A survey drone's scanner hangs on rubber bushes. This part carries the bushes and is itself fixed under the aircraft.

Datum: the centre of the mount; x across, y aft.
- Four posts above, 12 mm across with M4 threads, at x ±72, y ±116. Screws come from below.
- Four pairs of bushes, 17 mm across, at x ±72, y ±76. They grip the part from both sides; their 10 mm necks suit a thickness of 2 mm.
- A radio unit, 35 x 56 mm, stands on top at x 0, y -89. It has M3 threads in its base at y -109 and -69. Its socket, 33 mm wide, juts forward from y -117 to -128 and hangs 8 mm below the part's top face.
- An adhesive antenna, 62 x 24 mm, extends sideways from x 73 at y -30.
- The landing legs leave x ±150 free.
- Full thrust puts 90 N on the bushes, shared equally.
- Low mass. 40 a year.

All the interfaces lie in one plane, so this is a flat plate: 2 mm 6061, laser-cut, 176 x 252 mm. The bushes' necks set its thickness.

Load runs only from each bush to the post 40 mm away, along the two sides. There I keep strips 30 mm wide. Beside the 10 mm neck hole, 22.5 N x 40 mm / (20 x 2² / 6) = 68 MPa, well under yield. The strips do bend, by an estimated 2 mm at the bushes at full thrust. I accept that, since the payload hangs softly anyway.

Elsewhere, metal is only needed as cross-ties and as a 44 mm wide spine under the radio. Windows take out about half the area, or 120 g. Their 8 mm corners avoid sharp notches. The one that opens the front edge back to y -116 must stay in any case: it clears the radio's socket by 1 mm. Holes are 4.5 mm for the posts' screws and 3.4 for the radio's.

The part in FreeCAD (millimetres):

```python
"""Upper plate."""

import FreeCAD as App
import Part
from FreeCAD import Vector

PLATE = 2
PLATE_R = 9
ARCH_Y = 102
CLAMP_X = 72
CLAMP_SCREWS = 14
UPPER_SIZE = (176, 252)
DAMPER_Y = 76
DAMPER_NECK = 10
LINK_Y = -89
LINK_SCREWS = 20
CLEAR = {3: 3.4, 4: 4.5}


def corners(size, at=(0, 0)):
    return [(at[0] + sx * size[0] / 2, at[1] + sy * size[1] / 2) for sx in (-1, 1) for sy in (-1, 1)]


def pair(at, dx=0, dy=0):
    return [(at[0] + s * dx, at[1] + s * dy) for s in (-1, 1)]


def circles(d, spots):
    return [Part.makeCylinder(d / 2, PLATE, Vector(x, y, 0)) for x, y in spots]


def rounded_plate(wide, long, r, at=(0, 0)):
    box = Part.makeBox(wide, long, PLATE, Vector(at[0] - wide / 2, at[1] - long / 2, 0))
    upright = [e for e in box.Edges if abs(e.Length - PLATE) < 1e-6]
    return box.makeFillet(r, upright)


OUTER_POINTS = corners((2 * CLAMP_X, 2 * (ARCH_Y + CLAMP_SCREWS)))
DAMPERS = corners((2 * CLAMP_X, 2 * DAMPER_Y))
LINK_POINTS = pair((0, LINK_Y), dy=LINK_SCREWS)

part = rounded_plate(*UPPER_SIZE, PLATE_R)
cuts = []
for x, y, wide, long in [(0, 36, 116, 136), (0, UPPER_SIZE[1] / 2, 112, 20), (0, -UPPER_SIZE[1] / 2, 112, 20), (-40, -72, 36, 56), (40, -72, 36, 56)]:
    cuts.append(rounded_plate(wide, long, 8, (x, y)))
cuts += circles(CLEAR[4], OUTER_POINTS)
cuts += circles(DAMPER_NECK, DAMPERS)
cuts += circles(CLEAR[3], LINK_POINTS)

result = part.cut(cuts)
Part.show(result)
```
